- This part holds a measuring disc in the image plane of a microscope eyepiece, and stays fitted when there is no disc.
- Datum: the flat underside of the eyepiece's field stop, a ring with a 20 mm hole. Depths run down from it.
- Barrel around the part: 21.49 mm bore to 9.5 deep, then female M22 x 0.5 to the barrel's open end at 15. Nothing may stick out.
- Disc: 20.4 mm across, 1 to 1.5 mm thick, marks upward, pressed against the datum.
- The 20 mm field stays clear, and light glancing off the inside must not reach the eye.
- Users fit it with a two-pin key, tightening to 80 N mm, which presses with about 17 N.
- Indoors, 5 to 40 °C. Yearly need: 10,000.

Any disc from 1 to 1.5 mm has to be pressed against the stop, so the cup is only 0.8 mm deep. The disc then stands 0.2 to 0.7 mm proud and takes the load. With no disc, the cup's rim bears on the stop instead.

The length of 14 mm leaves the end 1 mm inside the barrel when empty, and 0.3 mm with the thickest disc. A 21.42 mm pilot, 9.5 mm long, centres the part with 0.07 mm of play. The M22 x 0.5 thread is 3 mm long, with a 21.2 mm neck behind it as run-out.

Between a 20 mm field and a 21.49 mm bore the walls are thin, 0.45 mm at the neck. Free-cutting brass C360 turns cleanly at that size and runs well in an aluminium thread. It is blackened, and a 20.3 x 0.25 thread along 12 mm of the inside breaks up glancing light. Two slots, 1.5 wide and 1 deep, take the key.

The model, in CadQuery:

```python
"""Reticle holder. Z = 0 is its slotted lower end and +Z points up to the field stop.

With no disc, the cup's rim at Z = 14 lies on the datum, the stop's underside.
"""

import cadquery as cq

EDGE = 0.3  # broken edges of the thread
METAL_FIT = 0.08
FINE_PITCH = 0.5  # of the M22 thread
BODY_D = 35
BARREL_BORE = 21.5
FIELD_D = 20  # the field number
RETICLE_D = 20.4  # the usual disc, 1 to 1.5 thick, sold apart
CUP_D, CUP_DEPTH, CUP_EDGE = RETICLE_D + 0.1, 0.8, 0.2
HOLDER_D, HOLDER_L = BARREL_BORE - METAL_FIT, 14
HOLDER_THREAD, HOLDER_THREAD_L = 22, 3
HOLDER_NECK_D, HOLDER_RELIEF = 21.2, 3 * FINE_PITCH
GLARE_THREAD = 20.3
GLARE_THREAD_L = 12
SLOT_W, SLOT_DEPTH = 1.5, 1  # for a two-pin key

holder = (
    cq.Workplane("XY")
    .circle(HOLDER_THREAD / 2)
    .extrude(HOLDER_THREAD_L)
    .edges("%CIRCLE")
    .chamfer(EDGE)
    .union(cq.Workplane("XY").circle(HOLDER_NECK_D / 2).extrude(HOLDER_L))
    .faces(">Z")
    .workplane()
    .circle(HOLDER_D / 2)
    .extrude(-(HOLDER_L - HOLDER_THREAD_L - HOLDER_RELIEF))
    .faces(">Z")
    .edges()
    .chamfer(CUP_EDGE)
    .faces(">Z")
    .workplane()
    .cboreHole(FIELD_D, CUP_D, CUP_DEPTH)
    .cut(cq.Workplane("XY").circle(GLARE_THREAD / 2).extrude(GLARE_THREAD_L))
    .cut(cq.Workplane("XY").box(BODY_D, SLOT_W, SLOT_DEPTH, centered=(True, True, False)))
)

result = holder
```
